Design the cup that holds a robot joint's motor, 2,000 a year. z 0 is its front face, against a plate whose 84.97 mm rim enters 3 mm.

The stator, 85 x 30, starts at z 3.5; its winding, 81 across, ends at z 38.5. The joint's casting has a 110.6 mm bore down to a ledge at z 4, with a 92 mm bore and M4 threads, twelve on a 102 mm circle from 15°. The rear bearing, 25x37x7, starts at z 39.5, with a 0.6 mm spring washer behind it. A 36 mm hub turns above z 49.7, on a 27.8 mm neck.

The rear face, z 45.5, carries M2.5 screws: three at radius 37 (60°, 180°, 300°); two 9 mm to either side, along the tangent, of a 13 mm solenoid, sunk 4.5 mm at radius 30, 140°; two at x -0.1 and -14.1, y -35.1. Leads leave at radius 30: the motor's at 215°, a sensor's at 76°.

Heat 45 W, torque 2.7 N m.

45 W must leave through the casting, so the cup is aluminium and the stator is bonded straight into its 85 mm bore. It is turned from 6061 bar, with every inside step open to the front, then drilled and tapped.

Outside it is 91 mm, which passes the ledge's bore with 0.5 mm a side and leaves a 3 mm wall round the stator. Only the first 5 mm behind the flange, 91.92 mm across, centre it. The flange is 4 mm thick and clamped by the M4 screws.

The rear wall is 6 mm. Its M2.5 threads are 4.2 mm deep and drilled 0.9 mm further, so 0.9 mm of floor stays over the winding; the solenoid's pocket keeps 1.5 mm. Bearing and washer together need 7.6 mm, more than the wall, so a boss stands 3.5 mm out behind and ends 0.7 mm below the hub. The lead holes are 14 and 5 mm.

CAD program (CadQuery, mm):

```python
"""Motor housing 25, placed from the joint's origin: its front face, the brief's z 0, lies at z -23 here."""

import math
import cadquery as cq

SPIGOT_PLAY = 0.08
EDGE, LEAD_IN = 0.3, 0.5
LIP = 3  # the next housing's skirt laps the neck and ends short of the band
PITCH = {2.5: 0.45, 3: 0.5, 4: 0.7, 5: 0.8, 6: 1, 8: 1.25, 12: 1}
CLEARANCE = {2.5: 2.9, 3: 3.4, 4: 4.5, 6: 6.6, 8: 9}
BEARINGS = {6802: (15, 24, 5), 6803: (17, 26, 5), 6804: (20, 32, 7), 6805: (25, 37, 7), 6806: (30, 42, 7)}
SOLENOID_D = 13
SOLENOID_SUNK = 4.5
BRAKE_ANGLE = 140
GUIDE_BOLTS = 18
PILLAR_ANGLES = (60, 180, 300)
THERMISTOR_ANGLE = 76
THERMISTOR_HOLE = 5
SOCKET_ANGLES = {"J1": -5, "J2": 90, "J3": 258, "J4": 115, "J5": 22}
SHELF_OUT = 4.8
SINK_LEG = 8
SINK_BOLTS = 14


def sin(angle):
    return math.sin(math.radians(angle))


def cos(angle):
    return math.cos(math.radians(angle))


SEAL_WIDTH = 4
REAR_THREAD = 4.2
SNAP_ROOM = 3.5
PRELOAD_GAP = 0.6
REAR_RUNOUT = 2  # pitches, by a flat drill, so that a floor stays over the winding
ROTOR_OVERHANG = 0.5
ROTOR_ROOM = 1  # from the front plate's hub to the rotor

neck, band = 110, 6
out = 71
gear_length, gear_bolts, gear_count, gear_screw, flange = 34, 102, 12, 4, 4
stator, stack, winding = 85, 30, 5
cup_d, pilot, rear_wall, seal_sunk = 91, 92, 6, 10
brake_at, pillar_at, socket_at = 30, 37, 34
lead_at, lead_angle, lead_hole = 30, 215, 14
magnet = 34
bearing_width = BEARINGS[6806][2]
rear_seat = BEARINGS[6805][1]

# Stations along the axis, from the output to the cap
gear_face = -out + band + LIP + 1
gear_back = gear_face + gear_length
seal_at = gear_back - seal_sunk
bearing_at = seal_at + SEAL_WIDTH + 1.5
bearing_back = bearing_at + bearing_width
plate_back = bearing_back + SNAP_ROOM
ledge = gear_back + 2 * flange
stack_at = plate_back + ROTOR_ROOM + ROTOR_OVERHANG
pocket = stator - 3
floor = stack_at + stack + winding + 1
motor_back = floor + rear_wall
hub_at = floor + bearing_width
# The middle of the six transistors, which lie under the board beside the motor's socket and outside the encoder ring
row = socket_at * cos(SOCKET_ANGLES["J3"]), min(socket_at * sin(SOCKET_ANGLES["J3"]) + 7, -magnet / 2 - 1.9)


def polar(radius, angle):
    return cq.Vector(radius * cos(angle), radius * sin(angle))


def stepped(start, outside, inside, edge=EDGE):
    """Half section of a turned piece from z = start: steps of (diameter, z where it ends), with the corners chamfered."""

    def corners(steps):
        begins = [start, *(end for _, end in steps)]
        return [cq.Vector(d / 2, z) for (d, end), begin in zip(steps, begins) for z in (begin, end)]

    outline, points = corners(outside) + corners(inside)[::-1], []
    for before, corner, after in zip(outline[-1:] + outline, outline, outline[1:] + outline[:1]):
        back, on = before - corner, after - corner
        cut = min(edge, round(0.4 * min(back.Length, on.Length), 1))
        if cut and on.cross(back).z > 0:
            points += [corner + back.normalized() * cut, corner + on.normalized() * cut]
        else:
            points.append(corner)
    return cq.Workplane("XZ").polyline(points).close()


def holes(places, d, depth):
    return cq.Workplane("XY", origin=(0, 0, motor_back)).pushPoints(places).circle(d / 2).extrude(-depth)


def rear_threads():
    pillars = [polar(pillar_at, angle) for angle in PILLAR_ANGLES]
    brake = polar(brake_at, BRAKE_ANGLE)
    guide_screws = [brake + polar(GUIDE_BOLTS / 2, BRAKE_ANGLE + side) for side in (90, -90)]
    x, y = row
    sink_screws = [cq.Vector(x + side * SINK_BOLTS / 2, y - SHELF_OUT - SINK_LEG / 2) for side in (1, -1)]
    return pillars + guide_screws + sink_screws


end = hub_at + 2.5
cup = stepped(
    ledge - flange,
    [(neck, ledge), (pilot - SPIGOT_PLAY, ledge + 5), (cup_d, motor_back), (rear_seat + 3.5, end)],
    [(stator, stack_at + stack), (pocket, floor), (rear_seat, hub_at + PRELOAD_GAP), (rear_seat - 4, end)],
    LEAD_IN,
).revolve(360, (0, 0), (0, 1))

gear_screws = (
    cq.Workplane("XY", origin=(0, 0, ledge - flange))
    .polarArray(gear_bolts / 2, 180 / gear_count, 360, gear_count)
    .circle(CLEARANCE[gear_screw] / 2)
    .extrude(flange)
)

result = (
    cup.cut(gear_screws)
    # Blind threads, drilled some pitches deeper.
    .cut(holes(rear_threads(), 2.5, REAR_THREAD))
    .cut(holes(rear_threads(), 2.5 - PITCH[2.5], REAR_THREAD + REAR_RUNOUT * PITCH[2.5]))
    .cut(holes([polar(brake_at, BRAKE_ANGLE)], SOLENOID_D, SOLENOID_SUNK))
    .cut(holes([polar(lead_at, lead_angle)], lead_hole, rear_wall))
    .cut(holes([polar(lead_at, THERMISTOR_ANGLE)], THERMISTOR_HOLE, rear_wall))
)
```
